Three motor wires, each 0.8 mm thick, run along the hollow arm of a folding drone and leave it by a window near the hinge. Each fold through 118° tugs at them, and the tug must not reach the motor's solder joints. At the place for this part the channel is 8.0 to 8.3 mm wide, with rounded corners, and 6.9 mm high between its roof and a cover that is screwed on last. The wires stand in a column at 1 mm pitch, centred in the height and 2.5 mm off the middle. They are already soldered at one end when the part goes in, by hand. There are four arms to a drone, so 80,000 a year.

With the wires already in place, the part has to go on from the side, and it needs grip without sharp edges. A plug of soft silicone does both. Its shape is the same through its thickness, so it is cut from 2.5 mm sheet by water jet and needs no mould. A steel-rule die would not do: its rules are about 0.7 mm thick, too thick to stand side by side and cut out a slit of 0.6 mm.

It is 7.6 mm high for a space of 6.9, so the arm's cover squeezes it by 0.7 mm, about 9%, as its screws go in. At 8.4 mm wide it also fits tightly between the side walls. No other fastening is needed.

A slit 0.6 mm wide is pushed over the 0.8 mm wires and pinches them. It lies 2.5 mm off the middle, in line with the column, and runs 5.3 mm deep, just past the lowest wire. The corners have a radius of 1 mm to clear those of the channel.

The part in CadQuery (millimetres):

```python
"""Wire clamp."""

import cadquery as cq

WALL = 1.2
ROOT_Z = 1.0
ROOT_TOP = 10.2
ARM_COVER_T = 1.1
CLAMP_T = 2.5
CLAMP_W = 8.4
CLAMP_SQUEEZE = 0.7
CLAMP_SLIT_Y = 2.5
CLAMP_SLIT_W = 0.6
CLAMP_SLIT_END = 1.5
CLAMP_ZS = (ROOT_Z + ARM_COVER_T, ROOT_TOP - WALL)


def clamp_outline():
    """A plug in the arm's root, cut from sheet: its slit is pushed over the three motor wires, and the cover squeezes it by 9%."""
    h = (CLAMP_ZS[1] - CLAMP_ZS[0] + CLAMP_SQUEEZE) / 2
    return (
        cq.Sketch()
        .rect(CLAMP_W, 2 * h)
        .vertices()
        .fillet(1)
        .reset()
        .push([(CLAMP_SLIT_Y, (h - CLAMP_SLIT_END) / 2)])
        .rect(CLAMP_SLIT_W, h + CLAMP_SLIT_END, mode="s")
        .reset()
    )


clamp = cq.Workplane("XY").placeSketch(clamp_outline()).extrude(CLAMP_T)

result = clamp
```
